The body of a small camera quadcopter closes along a level seam; this part is everything above it. Heights are from the seam. The rotor axes stand on a 175 mm square.

- The outline matches the lower half: four round pods of 17.3 mm radius, joined by arms to a middle body.
- Eighteen 1.4 mm screws come from below, with tips at 3.9 mm. Eight clamp drive carriers whose tops lie at the seam. Ten pass 3.2 mm recesses, 1.2 mm deep, in the lower half.
- On each rotor axis a fixed 5.8 mm tube reaches 18 mm and needs steadying.
- An 8.5 mm motor stands 15.62 mm inboard, top at 17.1 mm. It needs air and must not lift.
- A propeller guard lands on each pod at 8 mm, with a screw 12.8 mm outboard of the axis, in a 4.4 mm boss that reaches down to 6.3 mm.
- A 3 mm lamp sits in the lower half of each arm, 34.5 mm inboard of the rotor axis, the top of its flange 7.4 mm below the seam. It must not lift.
- A dorsal fin lies in the canopy. Its two 1.6 mm studs, on the centre line 2 and 51.5 mm behind the middle, are upset inside. Two imitation headlamps are welded into the nose.
- Blades sweep at 27 mm.
- It takes a 10 N hand push; every gram counts.
- 50,000 a year.

The part is large and must be light, so it is injection-moulded PP with a 0.7 mm wall. A crowned deck with sloping shoulders stiffens the thin sheet, and the sides have 2 degrees of draft.

Eight screw bosses end at the seam and press on the carriers. The other ten run 1.2 mm further as tapered spigots, which enter the recesses and centre the two halves. All have 1.05 mm pilot holes for the 1.4 mm screws.

A tower on each pod surrounds the tube with 0.2 mm of play, so it steadies the tube without forcing it. A funnel under the hole guides the tube in when the body is closed blind.

The motor stands in a cage with five slots for air. The slots run out through the cage's top edge, so a straight pull of the mould forms them. A rib inside stops 0.2 mm above the motor and keeps it from lifting. The cage ends 21.7 mm above the seam, 5 mm under the blades.

CAD program (build123d, mm):

```python
"""Upper shell. The seam lies at z = 77.5 (SEAM), not at z = 0; the origin is on the body's middle axis, and the nose points to -y."""

import functools
from math import asin, atan2, cos, degrees, radians, sin, sqrt, tan
from build123d import *

ROTOR_PITCH = 175
ARM = ROTOR_PITCH / sqrt(2)
ROTORS = {  # direction of the arm, direction of the blades, sense from above (1: anticlockwise)
    "front right": (225, -46, 1), "front left": (315, 39, -1), "rear left": (45, -44, 1), "rear right": (135, 49, -1)}
PODS = [Rot(0, 0, arm) * Pos(ARM, 0, 0) for arm, _, _ in ROTORS.values()]
SEAM = 77.5
WALL, WALL_DRAFT = 0.7, 2
RIB = 0.7
GAP = 0.1  # between mouldings that lie in each other
POD_R = 17.3
NECK = (-27.2, 31.1, -22)
NOSE, NOSE_NOTCH = (0, -43.5, 22), (28.6, -62.2, -11.8)
WAIST = (99.7, 0, -60)
TAIL_NOTCH, TAIL_CORNER = (30.7, 57.7, -7), (16.3, 52.8, 7.2)
DECK_TOP, DECK_CROWN_R = 87.8, 1900
SHOULDER_W, SHOULDER_H, SHOULDER_R, RIDGE_R = 5.5, 3, 2, 3
CANOPY_AXIS, CANOPY_FOOT, CANOPY_DRAFT, CANOPY_EDGE_R = 52, 79, 6, 3
CANOPY_CREST = [(-68, 84), (-53, 92.5), (-34, 99), (-12, 102.6), (8, 103), (35, 98.2), (63, 88.8)]  # y, z
CANOPY_FLANK, CANOPY_LEDGE = (-77, 0.5, 110), 0.3
PANEL_DEPTH, BEAD_W, BEAD_H = 0.8, 1, 0.3
SCREEN_EDGE = [(0, -52.5), (7.5, -50.4), (13, -44.5), (21.5, -23), (26.8, 6.8)]
HOOD_EDGE = [(19, -3.8), (0, -13.5)]
STRIPE_EDGE = [(10.3, -10.6), (10.2, 22), (8.2, 56)]
GILLS, GILL_W = [((13.5, 19.2), (23.8, 22.9)), ((12, 33), (21.3, 36.9))], 1.4
EYE = [(9.4, -58.6), (15.6, -52), (20.9, -41.5), (14.8, -48.8), (9.4, -53.2)]
EYE_DEPTH, EYE_CORNER_R = 1.1, 0.4
VENT_AT, VENT_PITCH, VENT_COUNT, VENT_W = -28.5, 2.9, 4, 1.1
VENT_ENDS = [(0, 6.6), (-2.6, 3.4)]
SCOOP_AT, SCOOP_DEPTH, SCOOP_RAMP = -56.5, 1.1, 7
SCOOP_CLAWS = [[(0, 1.3), (-13, 0.3), (-13, -0.3), (0, -1.3)], [(0, 4.4), (-16, 6.3), (-16, 5.7), (0, 2.1)]]
POD_TOP, POD_HEAD_R, POD_EDGE_R = 86.5, 17, 1.3
TOWER_R, TOWER_TOP, TOWER_EDGE_R = 6.8, 93.3, 1
BRIDGE_W, BRIDGE_BLEND_AT, BRIDGE_BLEND_R = 10.4, -5.4, 1.5
TOWER_PLAY, TOWER_LEAD_IN = 0.2, 0.45  # round the shaft's tube
CAGE_R, CAGE_TOP, CAGE_SLOTS, CAGE_SLOT_W, CAGE_SILL = 7, 99.2, 6, 2.4, 88.5
LED_AT = (-34.5, 0)
LED_SEAT = 69.1
LED_FLANGE = 1
PILOT_D = 1.1
BOSS_D = 3
BOSS_JOINT = 76.3
PILOT_TOP = 83
POD_PILOT_TOP = 82
POD_SCREW, ARM_SCREW = (-16, 8.6), (-53.5, 0)
NOSE_SCREW, SIDE_SCREW = (17, -50.3), (33.5, 0)
TAIL_SCREW = (15, 50)
MODULE = 0.4
PINION_TEETH = 9
GEAR_TEETH = 69
MOTOR_AT = -(MODULE * (PINION_TEETH + GEAR_TEETH) / 2 + 0.02)
MOTOR_L = 20
MOTOR_FACE = 74.6
MOTOR_STOP_AT = 2.2
HOLD_DOWN_GAP = 0.2
TUBE_D = 5.8
REST_R = 16
RESTS = (-60, 60)
GUARD_SPLIT = 3
GUARD_PLATE = 1
GUARD_SCREW = (12.8, 0)
GUARD_BOSS_D, GUARD_BOSS_Z = 4.4, 83.8
STAKES = [(0, 2), (0, 51.5)]
STAKE_D = 1.6
STAKE_HEAD_D = 2.8


def both_sides(x, y):
    return [(x, y), (-x, y)]


def both_flanks(x, y):
    return [(x, y), (x, -y)]


def in_pods(*points):
    """The places of a pod's points on all four arms."""
    return [tuple((pod * Pos(*point)).position)[:2] for pod in PODS for point in points]


POD_SCREWS = in_pods(*both_flanks(*POD_SCREW))
BODY_SCREWS = [*in_pods(ARM_SCREW), *both_sides(*NOSE_SCREW), *both_sides(*SIDE_SCREW), *both_sides(*TAIL_SCREW)]


def band(circles, inset=0.0):
    """The outline that runs anticlockwise round circles (x, y, radius), from tangent to tangent."""
    circles, runs = [(Vector(x, y), r - inset) for x, y, r in circles], []
    for (a, ra), (b, rb) in zip(circles, circles[1:] + circles[:1]):
        way = (b - a).normalized().rotate(Axis.Z, degrees(asin((ra - rb) / (b - a).length)))
        out = way.rotate(Axis.Z, -90)
        runs.append((a + out * ra, b + out * rb, way))
    with BuildSketch() as outline:
        with BuildLine():
            for (start, end, way), (following, _, _) in zip(runs, runs[1:] + runs[:1]):
                Line(start, end)
                TangentArc(end, following, tangent=way)
        make_face()
    return outline.sketch


def mirrored(half):
    return [*half, *[(-x, *rest) for x, *rest in reversed(half)]]


def body_outline(inset=0.0):
    def round_pod(pod):
        x, y, r = NECK
        return [(*tuple((pod * Pos(u, v)).position)[:2], radius) for u, v, radius in ((x, -y, r), (0, 0, POD_R), (x, y, r))]

    return band([NOSE, *mirrored([NOSE_NOTCH, *round_pod(PODS[1]), WAIST, *round_pod(PODS[2]), TAIL_NOTCH, TAIL_CORNER])], inset)


def prism(sketch, root, end, draft=0.0):
    """A sketch raised or sunk from the height root to end; it narrows by the draft on its way."""
    faces = [face if face.normal_at().Z > 0 else -face for face in sketch.faces()]
    with BuildPart() as raised:
        for face in faces:
            extrude(face, abs(end - root), taper=draft)
    return (raised.part if end > root else raised.part.mirror(Plane.XY)).moved(Pos(0, 0, root))


def post(d, root, end, draft=0.0):
    """A round boss or core pin on the z axis, d across at its end and wider at its root."""
    height, plane = abs(end - root), Plane((0, 0, root), x_dir=(1, 0, 0), z_dir=(0, 0, 1 if end > root else -1))
    if not draft:
        return Solid.make_cylinder(d / 2, height, plane)
    return Solid.make_cone(d / 2 + height * tan(radians(draft)), d / 2, height, plane)


def rib(width, length, root, end, draft=0.6):
    """A rib on the z axis, width by length at its end and wider at its root."""
    more = 2 * abs(end - root) * tan(radians(draft))
    with BuildSketch() as foot:
        Rectangle(width + more, length + more)
    return prism(foot.sketch, root, end, draft)


def grown(sketch, amount):
    with BuildSketch() as wider:
        add(sketch)
        if amount:
            offset(amount=amount)
    return wider.sketch


def with_twin(shape):
    return [shape, shape.mirror(Plane.YZ)]


def turned(points, plane=Plane.XZ, axis=Axis.Z):
    """A solid of revolution from its half section."""
    with BuildPart() as solid:
        with BuildSketch(plane):
            with BuildLine():
                Polyline(*points, close=True)
            make_face()
        revolve(axis=axis)
    return solid.part


def deck_height(r):
    return DECK_TOP - r * r / (2 * DECK_CROWN_R)


def deck(inset):
    """Arms and waist above the seam: a crowned top between two sloping shoulders."""
    slope = atan2(SHOULDER_H, SHOULDER_W)
    shrink = 1 - inset * (sin(slope) + cos(slope) - 1) / (SHOULDER_W * sin(slope))
    with BuildPart() as part:
        add(prism(body_outline(inset), SEAM, DECK_TOP + 2, WALL_DRAFT))
        with Locations((0, 0, DECK_TOP - DECK_CROWN_R)):
            Sphere(DECK_CROWN_R - inset, rotation=(0, 90, 0), mode=Mode.INTERSECT)
        top = part.faces().sort_by(Axis.Z)[-1]
        chamfer(top.edges(), SHOULDER_W * shrink, SHOULDER_H * shrink, reference=top)
        ridge = part.faces().sort_by(Axis.Z)[-1].edges()
        fillet([e for e in part.edges() if e.center().Z > SEAM + 1 and abs((e % 0.5).Z) < 0.15 and e not in ridge], SHOULDER_R - inset)
        fillet(part.faces().sort_by(Axis.Z)[-1].edges(), RIDGE_R - inset)
    return part.part


@functools.cache
def dome(inset):
    """The canopy's top surface: its crest, turned about a line under the body."""
    crest = Edge.make_spline([Vector(0, y, z) for y, z in CANOPY_CREST])
    points = [crest @ (k / 12) + (crest % (k / 12)).rotate(Axis.X, -90) * inset for k in range(13)]
    with BuildPart() as part:
        with BuildSketch(Plane.YZ):
            with BuildLine():
                line = Spline(*[(p.Y, p.Z) for p in points])
                Polyline(line @ 1, (points[-1].Y, CANOPY_AXIS), (points[0].Y, CANOPY_AXIS), line @ 0)
            make_face()
        axis = Axis((0, 0, CANOPY_AXIS), (0, 1, 0))
        revolve(part.pending_faces.pop().rotate(axis, -90), axis, 180)
    return part.part


def crest_height(y):
    return Edge.make_spline(CANOPY_CREST).find_intersection_points(Axis((y, 0, 0), (0, 1, 0)))[0].Y


def stake_seat(y):
    """The flat inside the canopy on which a stud of the fin is upset."""
    return crest_height(y + STAKE_HEAD_D / 2) - PANEL_DEPTH - WALL - 0.3


def canopy(inset):
    less = lambda circle: (*circle[:2], circle[2] - CANOPY_LEDGE)
    outline = band([less(NOSE), *mirrored([CANOPY_FLANK, less(TAIL_CORNER)])], inset)
    with BuildPart() as part:
        add(prism(outline, CANOPY_FOOT, CANOPY_FOOT + 26, CANOPY_DRAFT))
        add(dome(inset), mode=Mode.INTERSECT)
        fillet(part.faces().sort_by(Axis.Z)[-1].edges(), CANOPY_EDGE_R - inset)
    return part.part


def panel_outline():
    """The windscreen and the bed of the dorsal fin, which lie sunk in the canopy."""
    with BuildSketch() as outline:
        with BuildLine():
            ThreePointArc(*SCREEN_EDGE[:3])
            ThreePointArc(*SCREEN_EDGE[2:])
            ThreePointArc(SCREEN_EDGE[-1], HOOD_EDGE[0], STRIPE_EDGE[0])
            ThreePointArc(*STRIPE_EDGE)
            Line(STRIPE_EDGE[-1], (0, STRIPE_EDGE[-1][1]))
            mirror(about=Plane.YZ)
        make_face()
    return outline.sketch


def screen_bead():
    """The raised frame round the windscreen's lower edge."""
    with BuildSketch() as outline:
        with BuildLine():
            ThreePointArc(*SCREEN_EDGE[:3])
            add(ThreePointArc(*SCREEN_EDGE[2:], mode=Mode.PRIVATE).trim(0, 0.95))
            mirror(about=Plane.YZ)
            offset(amount=BEAD_W / 2)
        make_face()
    with BuildPart() as part:
        add(sunk(outline.sketch, PANEL_DEPTH + 0.3))
        add(dome(-BEAD_H), mode=Mode.INTERSECT)
    return part.part


def eye_outline(more=0.0):
    """A sliver between two arcs, cut off square toward the middle of the nose."""
    outer, inner = Edge.make_three_point_arc(*EYE[:3]), Edge.make_three_point_arc(*EYE[2:])
    with BuildSketch() as outline:
        with Locations(Pos(outer.arc_center) * Rot(0, 0, 180)):
            Circle(outer.radius + more)
        with Locations(Pos(inner.arc_center) * Rot(0, 0, 180)):
            Circle(inner.radius - more, mode=Mode.SUBTRACT)
        with Locations((EYE[0][0] - more, NOSE[1])):
            Rectangle(NOSE[2], 2 * NOSE[2], align=(Align.MIN, Align.CENTER), mode=Mode.INTERSECT)
        fillet(outline.vertices(), EYE_CORNER_R + more)
    return outline.sketch


def sunk(outline, depth):
    """What lies over an outline, down to a depth under the canopy's top."""
    with BuildPart() as part:
        add(prism(outline, CANOPY_FOOT, CANOPY_FOOT + 30))
        add(dome(depth), mode=Mode.SUBTRACT)
    return part.part


def scoop(inset):
    """Three claw-shaped ramps in the top of an arm."""
    floor = deck_height(ARM + SCOOP_AT) - SCOOP_DEPTH - inset
    with BuildSketch() as claws:
        for claw in (SCOOP_CLAWS[0], SCOOP_CLAWS[1], [(x, -y) for x, y in reversed(SCOOP_CLAWS[1])]):
            Polygon(*claw, align=None)
        if inset:
            make_hull(claws.edges())
    with BuildPart() as part:
        add(prism(grown(claws.sketch, inset), -1, 5))
        split(bisect_by=Plane.XY.rotated((0, SCOOP_RAMP, 0)))
    return part.part.moved(Pos(SCOOP_AT, 0, floor))


def tower(foot, inset):
    """The tower round the shaft, and the bridge that joins it to the motor's cage."""
    more = (TOWER_TOP - foot) * tan(radians(1.5))
    half = BRIDGE_W / 2 + more
    left, right = [(x, y, -BRIDGE_BLEND_R) for x, y in both_flanks(BRIDGE_BLEND_AT, half + BRIDGE_BLEND_R)]
    with BuildPart() as part:
        add(prism(band([(0, 0, TOWER_R + more), left, (MOTOR_AT, 0, half), right], inset), foot, TOWER_TOP - inset, 1.5))
        fillet(part.edges().group_by(Axis.Z)[-1], TOWER_EDGE_R - inset)
    return part.part


def pod_head(inset):
    """The top of a pod: seat for the guard, tower round the shaft, cage over the motor."""
    foot, split_at = SEAM + 1.5, GUARD_SPLIT - GAP - inset
    with BuildPart() as part:
        add(post(2 * (POD_HEAD_R - inset) - 0.4, foot, POD_TOP - inset, 1.5))
        fillet(part.edges().sort_by(Axis.Z)[-1], POD_EDGE_R - inset)
        with Locations((split_at, 0, SEAM)):
            Box(POD_R, 2 * POD_R + 2, 12, align=(Align.MIN, Align.CENTER, Align.MIN), mode=Mode.SUBTRACT)
        add(post(2 * (POD_HEAD_R - GUARD_PLATE - inset) + 0.1, foot, POD_TOP - GUARD_PLATE - inset, 1))
        add(tower(foot, inset))
        with Locations((MOTOR_AT, 0)):
            add(post(2 * (CAGE_R - inset) - 0.5, foot, CAGE_TOP - inset, 1.8))
        fillet(part.edges().sort_by(Axis.Z)[-1], TOWER_EDGE_R - inset)
    return part.part


@functools.cache
def upper_skin(inset):
    with BuildPart() as part:
        add(canopy(inset))
        add(sunk(grown(panel_outline(), inset), PANEL_DEPTH + inset), mode=Mode.SUBTRACT)
        add(deck(inset))
        with Locations(*PODS):
            add(pod_head(inset))
        add(with_twin(sunk(eye_outline(inset), EYE_DEPTH + inset)), mode=Mode.SUBTRACT)
        with Locations(*PODS):
            add([scoop(inset), post(GUARD_BOSS_D + 2 * (GAP + inset), POD_TOP, GUARD_BOSS_Z - inset).moved(Pos(*GUARD_SCREW))], mode=Mode.SUBTRACT)
    return part.part


def cage_slots():
    with BuildSketch() as slots:
        with Locations((MOTOR_AT, 0)):
            with PolarLocations(CAGE_R, CAGE_SLOTS - 1, 360 / CAGE_SLOTS, 360 - 720 / CAGE_SLOTS, endpoint=True):
                Rectangle(4, CAGE_SLOT_W)
    return prism(slots.sketch, CAGE_TOP + 0.5, CAGE_SILL, 3)


def tower_hole():
    """The hole for the shaft's tube, with a funnel from below."""
    r, under = TUBE_D / 2 + TOWER_PLAY, TOWER_TOP - WALL
    return turned([(0, under), (r + TOWER_LEAD_IN, under), (r, under + TOWER_LEAD_IN), (r, TOWER_TOP), (0, TOWER_TOP)])


def upper_openings():
    """Vents in the arms, gills in the hood, slots in the cages, and the holes for tubes, guard screws and studs."""
    with BuildSketch() as vents:
        with Locations(*[(VENT_AT - k * VENT_PITCH, 0) for k in range(VENT_COUNT)]):
            for side in (1, -1):
                (x0, y0), (x1, y1) = VENT_ENDS
                SlotCenterPoint(((x0 + x1) / 2, side * (y0 + y1) / 2), (x1, side * y1), VENT_W)
    with BuildSketch() as gills:
        for inner, outer in GILLS:
            SlotCenterPoint((Vector(inner) + Vector(outer)) / 2, outer, GILL_W)
        mirror(about=Plane.YZ)
    with BuildPart() as part:
        with Locations(*PODS):
            add([prism(vents.sketch, SEAM + 3, POD_TOP), cage_slots(), tower_hole(), post(PILOT_D, POD_TOP, SEAM + 0.5).moved(Pos(*GUARD_SCREW))])
        add(prism(gills.sketch, DECK_TOP + 2, DECK_TOP + 18))
        with Locations(*STAKES):
            add(post(STAKE_D + GAP, DECK_TOP - 2, DECK_TOP + 18))
    return part.part


@functools.cache
def make_upper_shell():
    """Canopy, arms and pod heads in one thin moulding, with a boss for each screw, and ribs that keep motors and lamps down."""
    lamp_stop = rib(2.4, RIB, deck_height(ARM + LED_AT[0]) - WALL / 2, LED_SEAT + LED_FLANGE + HOLD_DOWN_GAP, 0.5).moved(Pos(*LED_AT))
    with BuildPart() as room:
        add(upper_skin(WALL))
        with Locations(*POD_SCREWS, *BODY_SCREWS):
            add(post(BOSS_D, DECK_TOP + 10, SEAM, 1), mode=Mode.SUBTRACT)
        add([post(STAKE_HEAD_D + 0.4, crest_height(y), stake_seat(y)).moved(Pos(x, y)) for x, y in STAKES], mode=Mode.SUBTRACT)
        with Locations(*PODS):
            add([post(BOSS_D, GUARD_BOSS_Z, SEAM + 0.7, 0.6).moved(Pos(*GUARD_SCREW)),
                 rib(4, 1.2, GUARD_BOSS_Z, SEAM + 0.7).moved(Pos(GUARD_SCREW[0] + 2.5, 0)),
                 rib(CAGE_R - MOTOR_STOP_AT, RIB, CAGE_TOP, MOTOR_FACE + MOTOR_L + HOLD_DOWN_GAP).moved(Pos(MOTOR_AT + (CAGE_R + MOTOR_STOP_AT) / 2, 0)),
                 *[Rot(0, 0, angle) * Pos(REST_R, 0) * rib(3, RIB, POD_TOP, SEAM) for angle in RESTS]], mode=Mode.SUBTRACT)
    with BuildPart() as part:
        add([upper_skin(0), screen_bead()])
        add(room.part, mode=Mode.SUBTRACT)
        with Locations(*BODY_SCREWS):
            add(post(BOSS_D - 0.4, SEAM, BOSS_JOINT, 8))
        with Locations(*PODS):
            add(lamp_stop)
        for places, top in ((POD_SCREWS, POD_PILOT_TOP), (BODY_SCREWS, PILOT_TOP)):
            with Locations(*places):
                add(post(PILOT_D - 0.05, BOSS_JOINT, top, 0.5), mode=Mode.SUBTRACT)
        add(upper_openings(), mode=Mode.SUBTRACT)
    return part.part


result = make_upper_shell()
```
